Each thruster of a swimming robot has a flat fin ahead of it that tilts with it and holds its lead away from the propeller. Measure outward from the robot's centre plane, and ahead from the tilt shaft's axis.

The fin lies on a flat bar on the shaft, 24 mm fore and aft. Two M5 screws pass through it at 271 and 287 out, on the axis. The bar's flat ends at 297 out, where the thruster's clamp ring rises. The thruster's body fills 302 to 350 out and reaches 70 ahead. The track's belt runs at up to 250 out. A clip for the lead has its M4 screw at 276.5 out, 47 ahead.

People will grab it: the tilt drive slips at 10.5 N m, until a pin stops the shaft about 46 degrees above or below level. Brackish water. Four a year.

The fin has to start beside the thruster and end in front of it, so it is an L. A stem from 255 to 296 out passes between belt and clamp ring, 5 and 1 mm clear. The blade reaches out to 371, from 94 to 146 ahead, 24 mm beyond the thruster's nose.

A hand at the front edge can push with 10.5 / 0.146 = 72 N before the drive slips. The worst push is away from the bar, which bends the stem across its two screw holes, where 30 × 8 mm is left: 72 × 146 / 320 = 33 MPa. Sheet 5052-H32 yields at about 190 MPa.

Once the pin stops the shaft, the slip no longer helps. A hand can pull with some 250 N, and in 5 mm sheet 250 × 146 / 125 = 292 MPa would bend the stem for good. So the sheet is 8 mm thick, which gives 250 × 146 / 320 = 114 MPa, and the two M5 screws are 25 mm long.

It is flat, so it is laser-cut and needs no bend. The holes are 5.5 mm for the two screws and a tapped M4 for the clip, which 8 mm of sheet can hold without a nut. The M4's hole is drilled, as it is too small to laser-cut well in that thickness. Corners are rounded by 3 mm, edges tumbled, and it is painted.

CAD program (build123d, mm):

```python
"""Fin."""

from build123d import *

CLEAR = {3: 3.4, 4: 4.5, 5: 5.5, 6: 6.6, 8: 9}  # ISO 273 clearance holes
FIN_SCREW_X = (271, 287)
FIN_T, FIN_X0, FIN_X1, FIN_X2, FIN_LEAD, FIN_TRAIL, FIN_HEEL = 8, 255, 296, 371, 146, 94, -12
CLIP_X = 266
CLIP_AHEAD = 47
CLIP_REACH = 10.5


def holes(spots, d):
    """Round holes in the sketch being drawn."""
    with Locations(*spots):
        Circle(d / 2, mode=Mode.SUBTRACT)


CLIP_SCREW = (CLIP_X + CLIP_REACH, CLIP_AHEAD)

with BuildPart() as fin:
    with BuildSketch() as plate:
        Polygon((FIN_X0, FIN_HEEL), (FIN_X1, FIN_HEEL), (FIN_X1, FIN_TRAIL), (FIN_X2, FIN_TRAIL), (FIN_X2, FIN_LEAD),
                (FIN_X0 + 8, FIN_LEAD), (FIN_X0, FIN_LEAD - 14), align=None)
        fillet(plate.vertices(), 3)
        holes([(x, 0) for x in FIN_SCREW_X], CLEAR[5])
        holes([CLIP_SCREW], 4)
    extrude(amount=FIN_T)

result = fin.part
```
